The travelling wheels of a solar-module cleaner need a stiff core under a moulded tyre 90 mm across and 30 mm wide. Taking the wheel's outer face as zero, the hub has a 28 mm spigot from 18 to 26 mm, where its 58 mm flange bears on the core; six M4 screws on a 46 mm circle come from the flange's side. Each wheel carries 100 N, three times that in a jolt, and drives with up to 5.6 N m, forwards and backwards. It works wet and dusty. With four wheels on each of 500 robots, 2,000 are needed a year.

The tyre must not creep round when the drive reverses, so its seat is knurled and the tyre is moulded on. With a seat of 78 mm the tread is 6 mm thick. The drive force there is 5.6 / 0.039 = 144 N, spread over the whole circumference.

I turn the core from 6061 bar. The rim is 4 mm thick and as wide as the tyre. The web lies at 20 to 26 mm, against the hub's flange. That is 8 mm off the wheel's middle, so a 300 N jolt bends it with 2.4 N m, which 6 mm of aluminium takes easily. The same 6 mm gives the M4 screws one and a half diameters of thread, with no nuts to hold.

The 28 mm bore centres the core on the hub. Twelve 4.2 mm holes stand in the web between flange and rim.

CAD program (FreeCAD, mm):

```python
"""Wheel rim. Knurled where the tyre is moulded on."""

import math

import FreeCAD as App
import Part
from FreeCAD import Vector

EDGE = 0.5
FILLET = 1
WHEEL_W, RIM_D, RIM_IN_D, RIM_WEB = 30, 78, 70, (20, 26)
WEB_HOLES, WEB_HOLE_D, WEB_PCD = 12, 4.2, 63
HUB_D = 28
HUB_PCD = 46
HUB_SCREWS = 6


def circle_of(count, diameter, start=0):
    angles = [math.radians(start + 360 * k / count) for k in range(count)]
    return [Vector(diameter / 2 * math.cos(a), diameter / 2 * math.sin(a), 0) for a in angles]


def polyline(*points):
    """Edges through points (radius, z) on the XZ plane."""
    return Part.makePolygon([Vector(r, 0, z) for r, z in points]).Edges


def arc(*points):
    """An arc through three points (radius, z) on the XZ plane."""
    return Part.Arc(*[Vector(r, 0, z) for r, z in points]).toShape()


def turned(edges):
    """Revolves a closed outline about the z axis."""
    return Part.Face(Part.Wire(edges)).revolve(Vector(0, 0, 0), Vector(0, 0, 1), 360)


def holes(places, diameter, depth):
    """Cutters that reach depth up from each place."""
    return [Part.makeCylinder(diameter / 2, depth, place) for place in places]


HUB_SCREW_PLACES = circle_of(HUB_SCREWS, HUB_PCD, 30)

hub_r, rim_in_r, rim_r = HUB_D / 2, RIM_IN_D / 2, RIM_D / 2
web_bottom, web_top = RIM_WEB
fillet_r = rim_in_r - FILLET  # radius at which the web fillets start
mid = FILLET * math.sqrt(0.5)

rim = polyline(
    (rim_in_r, web_bottom - FILLET),
    (rim_in_r, EDGE),
    (rim_in_r + EDGE, 0),
    (rim_r, 0),
    (rim_r, WHEEL_W),
    (rim_in_r + EDGE, WHEEL_W),
    (rim_in_r, WHEEL_W - EDGE),
    (rim_in_r, web_top + FILLET),
)
top_fillet = arc(
    (rim_in_r, web_top + FILLET),
    (fillet_r + mid, web_top + FILLET - mid),
    (fillet_r, web_top),
)
web = polyline(
    (fillet_r, web_top),
    (hub_r + EDGE, web_top),
    (hub_r, web_top - EDGE),
    (hub_r, web_bottom),
    (fillet_r, web_bottom),
)
bottom_fillet = arc(
    (fillet_r, web_bottom),
    (fillet_r + mid, web_bottom - FILLET + mid),
    (rim_in_r, web_bottom - FILLET),
)

part = turned(rim + [top_fillet] + web + [bottom_fillet])
part = part.cut(holes(HUB_SCREW_PLACES, 4, WHEEL_W))
part = part.cut(holes(circle_of(WEB_HOLES, WEB_PCD, 180 / WEB_HOLES), WEB_HOLE_D, WHEEL_W))

result = part
Part.show(result)
```
